Fifty thousand a year of a threaded ring that joins a metal battery tube to a plastic head, and passes the return current of 0.14 A to a circuit board.

The tube's front shoulder is the datum, with positions forward in mm. From it a neck runs to 11, with an M17.5 × 1 male thread from 2 onward; the shoulder is 18.1 across at its narrowest. The tube is screwed in dry at 1.5 N m, and its shoulder must bear metal to metal. The board, 20 across, lies at 13 and is soldered to the ring. The plastic head encloses the ring in a 20.1 bore. Two opposite plastic lugs, 4.9 wide, reach inward between 11.15 and 12.95 and must stop the ring from turning.

Solder rules out aluminium here, so the ring is free-cutting brass C360, threaded and parted from tube and nickel plated.

It is 20 mm across, to fit the head's bore, and 13 long, which fills the space from the tube's shoulder to the board. The bore is 16.6 and the thread's root 17.6, so 1.2 of wall remains. Tightening pulls with 1,500 / (0.2 × 17.5) = 430 N; over that wall's 71 mm² this is 6 MPa.

A 0.4 chamfer opens the rear to 17.4. The tube's shoulder therefore lands on a flat ring from 17.4 (17.6 where the thread runs out) to at least 18.1, and the current passes there.

One milling cut across the front makes both notches, 5 wide and 2 deep, for the lugs. The rest of the front face is left for the solder.

CAD program (FreeCAD, mm):

```python
"""Collar."""

from math import radians, tan

import FreeCAD as App
import Part
from FreeCAD import Vector

HEAD_PITCH = 1
NECK_L = 11
COLLAR_D, COLLAR_L, COLLAR_BORE, COLLAR_CHAMFER, COLLAR_THREAD, COLLAR_ROOT = 20, 13, 16.6, 0.4, 17.6, 0.16
LUG_W = 5
LUG_L = COLLAR_L - NECK_L


def helix(root_r, root_w, top_r, turns):
    """The turns of the head's 60 degree thread, along Z from 0: root_w wide at root_r, and wider toward top_r."""
    top_w = root_w + 2 * abs(top_r - root_r) * tan(radians(30))
    path = Part.Wire(Part.makeHelix(HEAD_PITCH, HEAD_PITCH, root_r))
    corners = [(root_r, -root_w / 2), (top_r, -top_w / 2), (top_r, top_w / 2), (root_r, root_w / 2)]
    profile = Part.makePolygon([Vector(x, 0, z) for x, z in corners + corners[:1]])
    turn = path.makePipeShell([profile], True, True)
    return [turn.translated(Vector(0, 0, k * HEAD_PITCH)) for k in range(turns)]


def make_collar():
    """The barrel's shoulder is drawn against its rear face; the round board is soldered on its front."""
    collar = Part.makeCylinder(COLLAR_D / 2, COLLAR_L)
    collar = collar.cut(Part.makeCylinder(COLLAR_BORE / 2, COLLAR_L))
    collar = collar.cut(Part.makeCone(COLLAR_BORE / 2 + COLLAR_CHAMFER, COLLAR_BORE / 2, COLLAR_CHAMFER))
    for turn in helix(COLLAR_THREAD / 2, COLLAR_ROOT, COLLAR_BORE / 2 - 0.05, COLLAR_L + 3):
        collar = collar.cut(turn.translated(Vector(0, 0, -1.5 * HEAD_PITCH)))
    slot = Part.makeBox(COLLAR_D + 1, LUG_W, LUG_L, Vector(-(COLLAR_D + 1) / 2, -LUG_W / 2, NECK_L))
    return collar.cut(slot)


result = make_collar()
Part.show(result)
```
